One end of a gearbox bore has to be closed against dust and spatter. The shaft stops inside, so nothing passes through.

Datum: the housing's end face and the bore's axis.
- The bore is 72 mm, with a lead-in at its mouth.
- A 6207 bearing sits in it, its outer face 3 mm below the datum. The inner ring turns and must not be touched.
- The shaft is located axially elsewhere. The outer ring must be free to float by 0.2 mm, but no further.
- Four M8 threads in the aluminium housing, 20 mm deep, lie 26 mm either side of the axis one way and 38 mm the other way.

The bearing is sealed, so there is no oil to hold. The cover sees no steady load. We build 150 gearboxes a year, with one cover each.

The part is round apart from its screw holes, so it is turned from 6061-T6 bar and drilled in a jig.

A spigot 2.8 mm high enters the bore and ends 0.2 mm short of the bearing, which is the float allowed. It is 71.96 mm outside, so it centres the cover. It is hollowed to 62 mm, so it can meet only the outer ring, and the inner ring turns free.

The flange is 8 mm thick and 110 mm in diameter. The screws sit 46 mm from the axis, and their 13 mm heads reach 52.5 mm, so a 55 mm radius supports them fully. An M8 x 25 screw then has 17 mm in the aluminium thread, about twice its diameter. The outer rim is chamfered by 1 mm.

CAD program (build123d, mm):

```python
"""Z bearing cover."""

from typing import NamedTuple
from build123d import *

lead_in = 0.5
z_bearing = (35, 72, 17)
z_flange_d = 110
z_cover_thick = 8
z_spigot = 2.8
z_bolts = [(x, z) for x in (-26, 26) for z in (-38, 38)]
CUT = Mode.SUBTRACT
PITCH = {3: 0.5, 4: 0.7, 5: 0.8, 6: 1, 8: 1.25, 10: 1.5, 12: 1.75, 16: 2}
CLEARANCE = {4: 4.5, 5: 5.5, 6: 6.6, 8: 9, 10: 11, 12: 13.5, 16: 17.5}
WAY = {"+X": (1, 0, 0), "-X": (-1, 0, 0), "+Y": (0, 1, 0), "-Y": (0, -1, 0), "+Z": (0, 0, 1), "-Z": (0, 0, -1)}


class Holes(NamedTuple):
    """Like holes in one face: the way it looks, its coordinate, and the two other coordinates of each hole."""

    face: str
    level: float
    spots: list
    d: float
    depth: float
    through: bool = True
    tap: int = 0
    tap_depth: float = 0
    bore: float = 0
    bore_depth: float = 0
    sink: float = 0
    ream: bool = False
    flat: bool = False
    fine: float = 0

    @property
    def pitch(self):
        return self.fine or PITCH[self.tap]

    def points(self, below=0.0):
        level = self.level - below * (1 if self.face[0] == "+" else -1)
        return [point(self.face[1], level, *spot) for spot in self.spots]

    def seats(self, lift=0.0):
        """Where the heads of its screws bear."""
        return [Plane(p, z_dir=WAY[self.face]).location for p in self.points(self.bore_depth - lift)]

    def threads(self):
        return [{"male": False, "d": self.tap, "pitch": self.pitch, "from": a, "to": b} for a, b in zip(self.points(), self.points(self.tap_depth))]


def cleared(face, level, spots, m, depth):
    return Holes(face, level, spots, CLEARANCE[m], depth)


def point(axis, level, u, v):
    return {"X": (level, u, v), "Y": (u, level, v), "Z": (u, v, level)}[axis]


def outlined(plane, corners):
    """A sketch from corners (u, v) or (u, v, radius)."""
    turning = sum(a[0] * b[1] - b[0] * a[1] for a, b in zip(corners, [*corners[1:], corners[0]]))
    with BuildSketch(plane) as sketch:
        Polygon(*[c[:2] for c in corners][:: 1 if turning > 0 else -1], align=None)
        for corner in corners:
            if len(corner) > 2 and corner[2]:
                fillet(sketch.vertices().sort_by_distance((*corner[:2], 0))[0], corner[2])
    return sketch.sketch


def turned(profile, mode=Mode.ADD, y=0.0):
    """A body about z from corners (radius, z)."""
    revolve(outlined(Plane.XZ.offset(-y), profile), Axis((0, y, 0), (0, 0, 1)), mode=mode)


def drill(*tables):
    for h in tables:
        places = [Plane(p, z_dir=WAY[h.face]).location for p in h.points()]
        with Locations(*places):
            if h.sink:
                CounterSinkHole(h.d / 2, h.sink / 2, h.depth, 90)
            elif h.bore:
                CounterBoreHole(h.d / 2, h.bore / 2, h.bore_depth, h.depth)
            else:
                Cylinder(h.d / 2, h.depth, align=(Align.CENTER, Align.CENTER, Align.MAX), mode=CUT)
            if h.tap:
                Cylinder(h.tap / 2, h.tap_depth, align=(Align.CENTER, Align.CENTER, Align.MAX), mode=CUT)


spigot_r, z_clear_r = z_bearing[1] / 2 - 0.02, 31
z_cover_outside = [(spigot_r - lead_in, -z_spigot), (spigot_r, lead_in - z_spigot), (spigot_r, 0), (z_flange_d / 2, 0), (z_flange_d / 2, z_cover_thick - 1), (z_flange_d / 2 - 1, z_cover_thick)]
z_cover_holes = [cleared("+Z", z_cover_thick, z_bolts, 8, z_cover_thick)]

with BuildPart() as part:
    turned([(0, 0), (z_clear_r, 0), (z_clear_r, -z_spigot), *z_cover_outside, (0, z_cover_thick)])
    drill(*z_cover_holes)

result = part.part
```
